Inside a motor's rear cover, two sleeved lead bundles pass to a rubber grommet. This part keeps a tug on them from reaching the winding.
- Fixing: an M4 thread in a flat boss, 11.5 mm wide toward the leads.
- Leads: sleeves of 5 and 3.6 mm, side by side, square to the boss's face; their centres pass 14.7 mm to one side of the screw.
- A cable tie, 2.5 mm wide, binds them to the part.
- Tug: about 20 N by hand when a plug is joined.
- Other wires cross 10 mm above the boss.
- No sharp edge may touch the sleeves. Up to 100 °C.
- 1,200 a year.

The leads run straight up past the boss, so the anchor is an angle bracket: a foot under the screw and an upright that just touches the larger sleeve, 12.2 mm from the screw's centre.

The upright is 8 mm wide, enough to back both sleeves, and ends 8.5 mm above the boss, below the crossing wires. At 5.5 mm up it narrows to 6 mm over a length of 2.8 mm. The tie drops into this waist and cannot slide off either way.

DC01 sheet of 1 mm bends cleanly to an inner radius of 1 mm. A 20 N tug acts 9 mm beyond the boss's edge and bends the foot with 180 N mm / 1.33 mm³ = 135 MPa, just under yield; a harder pull would bend it. The blank is laser cut with a 4.5 mm hole, bent once, tumbled to break its edges, and zinc plated.

The model, in build123d:

```python
"""Lead anchor. A bracket on z = 0, its screw at the origin. A tie in the waist of its upright binds the leads to it."""

import math
from build123d import *

CLEAR = {3: 3.4, 4: 4.5, 5: 5.5}  # clearance holes
GROMMET_PCD = 72.5
GROMMET_ANGLE = 45
EARTH_PCD = 66
ANCHOR_ANGLE = 69
ANCHOR_W = 8
ANCHOR_T = 1
ANCHOR_H = 8.5
ANCHOR_BEND_R = 1
ANCHOR_WAIST, ANCHOR_WAIST_L, ANCHOR_TIE_H = 6, 2.8, 5.5
POWER_SLEEVE = (4.2, 5)


def polar(radius, angle):
    return radius * math.cos(math.radians(angle)), radius * math.sin(math.radians(angle))


def sleeves_from_anchor():
    """The grommet's middle, seen from the anchor's screw: outward, and along the screws' circle."""
    x, y = polar(GROMMET_PCD / 2, GROMMET_ANGLE - ANCHOR_ANGLE)
    return x - EARTH_PCD / 2, y


def anchor_face():
    """Where the anchor's upright meets the power sleeve."""
    return sleeves_from_anchor()[1] + POWER_SLEEVE[1] / 2


face, outer = anchor_face(), ANCHOR_BEND_R + ANCHOR_T
with BuildPart() as anchor:
    with BuildSketch(Plane.YZ):
        Polygon((face, 0), (0, 0), (0, ANCHOR_T), (face + ANCHOR_T, ANCHOR_T), (face + ANCHOR_T, ANCHOR_H), (face, ANCHOR_H), align=None)
        fillet(vertices().sort_by_distance((face, 0, 0))[0], outer)
        fillet(vertices().sort_by_distance((face + ANCHOR_T, ANCHOR_T, 0))[0], ANCHOR_BEND_R)
    extrude(amount=ANCHOR_W / 2, both=True)
    with BuildSketch():
        Circle(ANCHOR_W / 2)
    extrude(amount=ANCHOR_T)
    Hole(CLEAR[4] / 2)
    with Locations(*[(side * ANCHOR_W / 2, face, ANCHOR_TIE_H) for side in (-1, 1)]):
        Box(ANCHOR_W - ANCHOR_WAIST, 4 * ANCHOR_T, ANCHOR_WAIST_L, mode=Mode.SUBTRACT)

result = anchor.part
```
